Rear wall of a 55 kg welding power source. It carries the connectors, lets the cooling air out and holds one of two lifting handles. Datum: the case's rear plane, its middle (y to the right, seen from behind) and the deck (z).

- Floor tray: 297.6 wide, underside at z 50, sides up to z 80, ending 2 mm inside the rear plane.
- Side panels: inner faces at y ±148.8; 4.8 mm tapping screws 18 forward, at z 108, 293 and 478.
- Lid: underside at z 545.8; tapping screws 12 forward at y ±70. Handle screws 37 forward at y ±122.
- Fan: 160 across, centred at y 0, z 280.
- Openings: keyed M24 socket (−105, 128), its key 3 wide and reaching 14 to the right of its centre; 22 mm switch (−40, 440); M20 socket (30, 440); M16 gland (74, 440); M20 gland (118, 440).

Dusty shop, 100 a year.

Lifting decides the sheet. Half of 55 kg is 270 N on this handle, or 135 N at each foot, 36 mm ahead of the wall. If only 50 mm of a 2 mm tab beside each foot carries it, the stress is 135 x 36 / 33 = 147 MPa, which S235 bears. So the wall is 2 mm S235, laser-cut, bent, and powder-coated once welded.

The top folds forward into that tab, 53 mm long and 260 wide, under the lid. Flanges 32 mm deep fold forward along both sides and take the panels' screws in 3.8 mm pilots. They start at z 82, 2 mm above the tray's sides, while the wall itself runs down to z 50 and covers the tray's end for welding.

The air leaves by 22 slots of 80 x 7 mm, a field of 170 x 167 mm that matches the fan and has 121 cm² open. The big socket's hole has a keyway, so that twisting a plug can't turn it.

CAD program (CadQuery, mm):

```python
"""Welder back. x runs rearward from the front edge of the case's sides, so the rear plane is x = 611; y = 0 is the middle and z = 0 the deck."""

import cadquery as cq

WELDER_L = 611
WELDER_W = 300
WELDER_FOOT = 50
WELDER_SEAM = 515
WELDER_H = 547
WELDER_BEVEL = 16
SKIN_T = 1.2
CHASSIS_T = 2
SIDE_SCREWS = ((593, 108), (593, 293), (593, 478))  # x and z
LID_SCREWS = tuple((WELDER_L - 12, y) for y in (-70, 70))
HANDLE_X = 574
HANDLE_Y = 122
POWER_SOCKET = (-105, 128)
WELDER_GLANDS, FEEDER_SOCKET, WELDER_SWITCH = {"mains": (118, 440), "link": (74, 440)}, (30, 440), (-40, 440)  # y and z

WELDER_IN = WELDER_W / 2 - SKIN_T
CLEARANCE, PILOT = 5.5, 3.8  # for 4.8 tapping screws
SOCKET_KEY = 3  # keeps a welding socket from turning with its plug
BEND_R = 2  # inside the folds


def case_section(inset, low):
    """The case seen from its end, so far inside its skin."""
    y, top, bevel = WELDER_W / 2 - inset, WELDER_H - inset, WELDER_BEVEL - 0.5 * inset
    return [(y, low), (y, top - bevel), (y - bevel, top), (bevel - y, top), (-y, top - bevel), (-y, low)]


inner, top = WELDER_L - CHASSIS_T, WELDER_H - SKIN_T


def bent_block(x0, x1, width, z0, z1, edges, r):
    """A block across the middle with its bends rounded."""
    return (
        cq.Workplane("XY", origin=(x0, 0, z0))
        .box(x1 - x0, width, z1 - z0, centered=(False, True, False))
        .edges(edges)
        .fillet(r)
    )


# rear sheet with its side flanges
low, high = WELDER_FOOT + 32, WELDER_SEAM + 8
sides = bent_block(WELDER_L - 32, WELDER_L, 2 * WELDER_IN, low, high, "|Z and >X", BEND_R + CHASSIS_T).cut(
    bent_block(WELDER_L - 32, inner, 2 * (WELDER_IN - CHASSIS_T), low, high, "|Z and >X", BEND_R)
)

# carries the rear handle
start, width = HANDLE_X - 16, 2 * (HANDLE_Y + 8)
shelf = bent_block(start, WELDER_L, width, WELDER_SEAM, top, "|Y and >X and >Z", BEND_R + CHASSIS_T).cut(
    bent_block(start, inner, width, WELDER_SEAM, top - CHASSIS_T, "|Y and >X and >Z", BEND_R)
)

rear = cq.Workplane("YZ", origin=(inner, 0, 0))
back = (
    rear.polyline(case_section(SKIN_T + 4, WELDER_FOOT))
    .close()
    .extrude(CHASSIS_T)
    .union(sides)
    .union(shelf)
)

# fan outlet
back = back.cut(
    cq.Workplane("YZ", origin=(inner, 0, 280))
    .rarray(90, 16, 2, 11)
    .slot2D(80, 7)
    .extrude(CHASSIS_T)
)

# screws of the case's sides, the lid and the handle
back = back.cut(cq.Workplane("XZ").pushPoints(SIDE_SCREWS).circle(PILOT / 2).extrude(WELDER_W / 2, both=True))
for places, d in (
    (LID_SCREWS, PILOT),
    ([(HANDLE_X, -HANDLE_Y), (HANDLE_X, HANDLE_Y)], CLEARANCE),
):
    back = back.cut(
        cq.Workplane("XY", origin=(0, 0, top - CHASSIS_T)).pushPoints(places).circle(d / 2).extrude(CHASSIS_T)
    )

# sockets, switch and glands
for place, d in (
    (POWER_SOCKET, 24.4),
    (FEEDER_SOCKET, 20.4),
    (WELDER_SWITCH, 22.4),
    (WELDER_GLANDS["mains"], 20.4),
    (WELDER_GLANDS["link"], 16.4),
):
    back = back.cut(
        cq.Workplane("YZ", origin=(inner, 0, 0)).pushPoints([place]).circle(d / 2).extrude(CHASSIS_T)
    )

y, z = POWER_SOCKET
back = back.cut(
    cq.Workplane("XY", origin=(inner, y, z)).box(
        CHASSIS_T, 14.5, SOCKET_KEY + 2 * 0.3, centered=(False, False, True)
    )
)

result = back
```
